Close the side mouth of a robot's oil-filled wrist, and hold the end of a small gear shaft deep inside it. Depths run inward from the wrist's outer face. The mouth has a recess 98 mm wide and 7 deep, then a bore of 76; three M4 threads lie in the recess on an 86 mm circle. The shaft's ball bearing, 10 × 26 × 8, must sit from 45 to 53 mm deep, and the shaft itself ends at 44. Beyond a depth of 46 mm a gear passes 24 mm from the centre line. The bearing pushes outward with up to about 300 N at 5,000 rpm. Nothing may stand proud of the face, and no oil may leak. 300 a year are wanted.

The bearing has to be true to the 76 mm bore, so spigot and bearing seat are turned in one chucking from 6061-T6 bar. One piece then does both jobs, as lid and as bearing carrier.

The rim is 96 mm across and 7 mm thick, and fills the recess flush. A spigot 7 mm long centres the cap and carries an O-ring of 2 mm cord. The three screw heads sink 4.2 mm.

From the spigot a boss of 36 mm reaches in to 53 mm. That leaves 5 mm round the bearing, and 24 − 18 = 6 mm to the passing gear.

The bearing's outer ring is lightly tight, and the push runs into a shoulder at 45 mm. Behind it a 20 mm bore goes on to a depth of 39, so the shaft's end has 5 mm of air. From there outward the boss is solid, so there is no second way for oil to leave.

The part in CadQuery (millimetres):

```python
"""Bearing cap."""

import cadquery as cq

CLEARANCE = {3: 3.4, 4: 4.5, 5: 5.5, 6: 6.6, 8: 9, 10: 11, 12: 13.5}
COUNTERBORE = {3: 6.5, 4: 7.5, 5: 9.5, 6: 11, 8: 15}
PILOT_PLAY = 0.03
RING_PRESS, SMALL_RING_PRESS, LARGEST_SMALL_RING = 0.02, 0.01, 30  # off the seat of an outer ring, N7, the smaller press for rings up to 30 outside; no bearing is tight on both rings
CORD, CORD_SQUEEZE, CORD_GROOVE = 2, 0.4, 2.5  # O-rings


def pilot(d):
    """The radius of a pilot for a seat."""
    return (d - PILOT_PLAY) / 2


def seat_r(outside):
    return (outside - (RING_PRESS if outside > LARGEST_SMALL_RING else SMALL_RING_PRESS)) / 2


B6000_OUTSIDE, B6000_WIDTH = 26, 8
SMALL_MITRE_BACK = 27  # distance from the cone's apex
BULB_Y = 80
CAP_D, CAP_T, CAP_SPIGOT, CAP_SPIGOT_L = 96, 7, 76, 7
SCREW_COUNT, SCREW_M, SCREW_PCD, SCREW_START = 3, 4, 86, 0  # a bolt circle

CAP_GROOVE = (CAP_SPIGOT / 2 - CORD + CORD_SQUEEZE, CAP_T + 2.5)  # radius, start
CAP_BOSS = BULB_Y - SMALL_MITRE_BACK

# Flange, spigot and boss
cap = (
    cq.Workplane("XY")
    .circle(CAP_D / 2)
    .extrude(CAP_T)
    .faces("<Z")
    .edges()
    .chamfer(0.5)
    .faces(">Z")
    .workplane()
    .circle(pilot(CAP_SPIGOT))
    .extrude(CAP_SPIGOT_L)
    .faces(">Z")
    .edges()
    .chamfer(0.5)
    .faces(">Z")
    .workplane()
    .circle(18)
    .extrude(CAP_BOSS - CAP_T - CAP_SPIGOT_L)
)

# Bearing seat, with room behind the bearing
cap = (
    cap.faces(">Z")
    .workplane()
    .cboreHole(20, 2 * seat_r(B6000_OUTSIDE), B6000_WIDTH, depth=14)
    .faces(">Z")
    .edges()
    .chamfer(0.5)
)

# O-ring groove
groove = (
    cq.Workplane("XY")
    .workplane(offset=CAP_GROOVE[1])
    .circle(CAP_D / 2)
    .circle(CAP_GROOVE[0])
    .extrude(CORD_GROOVE)
)
cap = cap.cut(groove)

# Screw holes, sunk from below
result = (
    cap.faces("<Z")
    .workplane(origin=(0, 0, 0))
    .polarArray(SCREW_PCD / 2, SCREW_START, 360, SCREW_COUNT)
    .cboreHole(CLEARANCE[SCREW_M], COUNTERBORE[SCREW_M], 4.2, depth=CAP_T)
)
```
